- Joins a gripper's cylinder body to the valve housing above it and carries two air lines across. Pressure to 0.6 MPa.
- Datum: axis and the face on the body; front is -y.
- Air from above at A (7, 0.2) and B (13.5, 0.2). Air to the body at (-7, -24.5) from A and (7, -24.5) from B.
- Housing: threads for three low-head M4 x 10 (head 7 x 2.8) on radius 16 at 30°, 150° and 270°; 3 mm dowels at (26, 0) and (-24, 10); 6 mm recesses, 3.8 deep, over the tips of the M5 bolts.
- Body: 62 across, with a 42 mm bore free for 1.7 mm below the datum; three M5 bolts from below on radius 26.5 at 90°, 210° and 330°, tips 10 above the datum; 3 mm dowel at (0, -26.5).
- Two switch leads on radius 25.25 at 190° and 230°, with plugs 5.7 across the corners. A grommet for a 6.4 mm hole, collar 7.8 x 1, goes in round each lead from below.
- 1,500 a year.

Air line A is the problem. A straight channel from (7, 0.2) to (-7, -24.5) would cut through the front M4 hole. So each line runs in two levels: a channel, 2 mm wide and deep, milled in the top face, then a 1.85 mm drilling at mid-height that comes in from the front. A shallow flat at y = -29.8 gives those drills a square start. It reaches 8.5 mm either side of the middle and takes in the whole of both ball seats. At y = -30.3 it would end at 6.55 mm. The drills' axes are at 7 mm, so they would start on the round wall, 13° off square. A pressed 2 mm ball closes each drilling. Seats 0.75 mm deep take O-rings of 1 mm cord on both faces.

The flange is 7 mm thick, which holds both levels and gives the M5 bolts 7 mm of thread, 1.4 diameters. The M4 heads are sunk from below and clamp 4.8 mm.

A 41.95 mm pilot, 1.5 high, centres it in the body's bore. The lead holes are 6.4 mm, so the plugs pass through. I turn it from 6061-T6 bar, then mill and drill it.

The model, in build123d:

```python
"""Adapter flange."""

from math import cos, radians, sin, sqrt
from typing import NamedTuple
from build123d import *

FLANGE_H = 7
BODY_D = 62
SEAM, LEAD_IN = 0.4, 0.3  # chamfers; this part has LEAD_IN throughout
PLATE_SCREW_GRIP = 4.8
JAW_ANGLES = (270, 30, 150)
PILOT_PLAY = 0.05
CAP_D = 42
FACE_SEAL_DEPTH = 0.75
PORT_SEAL_D = 5.2
BOLT_ANGLES = (330, 90, 210)
BOLT_R = 26.5
GROOVE_LIP = 27
OPEN_PORT_Z, CLOSE_PORT_Z = 35, 18
RISER_X, RISER_Y = 7, -24.5  # air risers behind the ball plugs
FRONT_PORTS = ((-RISER_X, OPEN_PORT_Z), (RISER_X, CLOSE_PORT_Z))
GALLERY_D, BALL_SEAT_D, BALL_SEAT_DEPTH = 1.85, 1.95, 1.4  # each ball is pressed into a reamed seat, up to its shoulder
FLANGE_FLAT_Y = -29.8  # wide enough to take in both ball seats
PILOT_H, FLANGE_SCREW_R, FLANGE_SCREW_SEAT = 1.5, 16, FLANGE_H - PLATE_SCREW_GRIP
CHANNEL_L, CHANNEL_W, CHANNEL_DEPTH, CHANNEL_SEAT_W = 16, 2, 2, 5
SWITCH_ANGLES = (230, 190)
SWITCH_T = 3.5
LEAD_R, LEAD_HOLE_D = GROOVE_LIP - SWITCH_T / 2, 6.4  # the hole passes the lead's plug, 5.7 across its corners
BUSH_COLLAR_D = 7.8
BUSH_COLLAR_H = 1
OUTPUT_Y = 0.2
DROP_X = (7, 13.5)
M4_HEAD_SEAT = 7.5
M4_CLEAR = 4.5
DOWEL_D, DOWEL_L = 3, 6
FLANGE_DOWELS = ((26, 0), (-24, 10))
BODY_DOWEL = (0, -BOLT_R)
UP = (0, 0, 1)
DOWN = (0, 0, -1)
BACK = (0, 1, 0)
ON_BASE = (Align.CENTER, Align.CENTER, Align.MIN)
PITCH = {2: 0.4, 2.5: 0.45, 3: 0.5, 4: 0.7, 5: 0.8, 8: 1}  # thread pitches; only M5 is tapped here


class Drilled(NamedTuple):
    """A hole: its mouth, direction, diameter and full depth. A tapped or reamed one has that size to the depth `sized`."""
    at: tuple
    along: tuple
    d: float
    depth: float
    kind: str = "plain"  # plain, flat, tapped or reamed
    sized: float = 0

    @property
    def core(self):
        return round(self.d - {"tapped": PITCH.get(self.d), "reamed": 0.2}.get(self.kind, 0), 2)


def polar(r, angle, z=None):
    xy = (r * cos(radians(angle)), r * sin(radians(angle)))
    return xy if z is None else (*xy, z)


def dowel_clearance(xy, z, along):
    """The dowel's hole in the piece that lifts off."""
    return Drilled((*xy, z), along, DOWEL_D + 0.1, DOWEL_L / 2 + 0.5)


def ball_seats(galleries):
    return [Drilled(hole.at, hole.along, BALL_SEAT_D, BALL_SEAT_DEPTH) for hole in galleries]


CHANNELS = [((x0, OUTPUT_Y), (x1, OUTPUT_Y - sqrt(CHANNEL_L**2 - (x0 - x1) ** 2))) for x0, (x1, _) in zip(DROP_X, FRONT_PORTS)]
FLANGE_GALLERIES = [Drilled((x, FLANGE_FLAT_Y, FLANGE_H / 2), BACK, GALLERY_D, y - FLANGE_FLAT_Y + 1.5) for _, (x, y) in CHANNELS]
FLANGE_INLETS = [Drilled((*end, FLANGE_H), DOWN, 1.8, FLANGE_H / 2) for _, end in CHANNELS]
FLANGE_OUTLETS = [Drilled((x, RISER_Y, 0), UP, 1.8, FLANGE_H / 2) for x, _ in FRONT_PORTS]
FLANGE_SEAL_SEATS = [Drilled((x, RISER_Y, 0), UP, PORT_SEAL_D, FACE_SEAL_DEPTH, "flat") for x, _ in FRONT_PORTS]
FLANGE_THREADS = [Drilled(polar(BOLT_R, a, 0), UP, 5, FLANGE_H + 1.6, "tapped", FLANGE_H + 1.6) for a in BOLT_ANGLES]
FLANGE_SCREW_HOLES = [Drilled(polar(FLANGE_SCREW_R, a, -PILOT_H), UP, M4_CLEAR, PILOT_H + FLANGE_H + 0.5) for a in JAW_ANGLES]
FLANGE_SCREW_SEATS = [Drilled(polar(FLANGE_SCREW_R, a, -PILOT_H), UP, M4_HEAD_SEAT, PILOT_H + FLANGE_SCREW_SEAT, "flat") for a in JAW_ANGLES]
FLANGE_LEAD_HOLES = [Drilled(polar(LEAD_R, a, 0), UP, LEAD_HOLE_D, FLANGE_H + 0.5) for a in SWITCH_ANGLES]
FLANGE_BUSH_SEATS = [Drilled(hole.at, UP, BUSH_COLLAR_D + 0.2, BUSH_COLLAR_H, "flat") for hole in FLANGE_LEAD_HOLES]
FLANGE_LOWER_DOWELS = [dowel_clearance(BODY_DOWEL, 0, UP)]
FLANGE_UPPER_DOWELS = [dowel_clearance(xy, FLANGE_H, DOWN) for xy in FLANGE_DOWELS]


def drill(holes, mouth=0.0):
    """Takes holes out of the piece being built; mouth is the chamfer at their entry."""
    for hole in holes:
        with Locations(Plane(hole.at, z_dir=hole.along)):
            Cylinder(hole.core / 2, hole.depth, align=ON_BASE, mode=Mode.SUBTRACT)
            if hole.sized:
                Cylinder(hole.d / 2, hole.sized, align=ON_BASE, mode=Mode.SUBTRACT)
            if hole.kind == "plain":  # a mouth on a curved wall is cleared
                Cylinder(hole.d / 2, 0.6, mode=Mode.SUBTRACT)
            if mouth:
                Cone(hole.d / 2 + mouth, hole.d / 2, mouth, align=ON_BASE, mode=Mode.SUBTRACT)


def half_section(*points):
    """A face in XZ through (radius, height) points, to revolve about Z."""
    with BuildSketch(Plane.XZ) as section:
        Polygon(*points, align=None)
    return section.sketch


def channel_place(start, end):
    way = Vector(end) - Vector(start)
    return Plane((Vector(start) + Vector(end)) / 2, x_dir=way, z_dir=UP).location


def rim(d, height, edge=SEAM):
    """The outer wall of a plate's half section, upward."""
    return (d / 2 - edge, 0), (d / 2, edge), (d / 2, height - edge), (d / 2 - edge, height)


pilot = (CAP_D - PILOT_PLAY) / 2
with BuildPart() as flange:
    revolve(half_section((0, -PILOT_H), (pilot - LEAD_IN, -PILOT_H), (pilot, LEAD_IN - PILOT_H), (pilot, 0), *rim(BODY_D, FLANGE_H, LEAD_IN), (0, FLANGE_H)))
    split(bisect_by=Plane((0, FLANGE_FLAT_Y, 0), z_dir=BACK), keep=Keep.TOP)
    for width, depth in ((CHANNEL_SEAT_W, FACE_SEAL_DEPTH), (CHANNEL_W, CHANNEL_DEPTH)):
        with BuildSketch(Plane.XY.offset(FLANGE_H)):
            with Locations(*[channel_place(*ends) for ends in CHANNELS]):
                SlotCenterToCenter(CHANNEL_L, width)
        extrude(amount=-depth, mode=Mode.SUBTRACT)
    drill(FLANGE_THREADS + FLANGE_LOWER_DOWELS + FLANGE_UPPER_DOWELS, LEAD_IN)
    drill(FLANGE_SCREW_HOLES + FLANGE_SCREW_SEATS + FLANGE_LEAD_HOLES + FLANGE_BUSH_SEATS)
    drill(FLANGE_GALLERIES + ball_seats(FLANGE_GALLERIES) + FLANGE_INLETS + FLANGE_OUTLETS + FLANGE_SEAL_SEATS)

result = flange.part
```
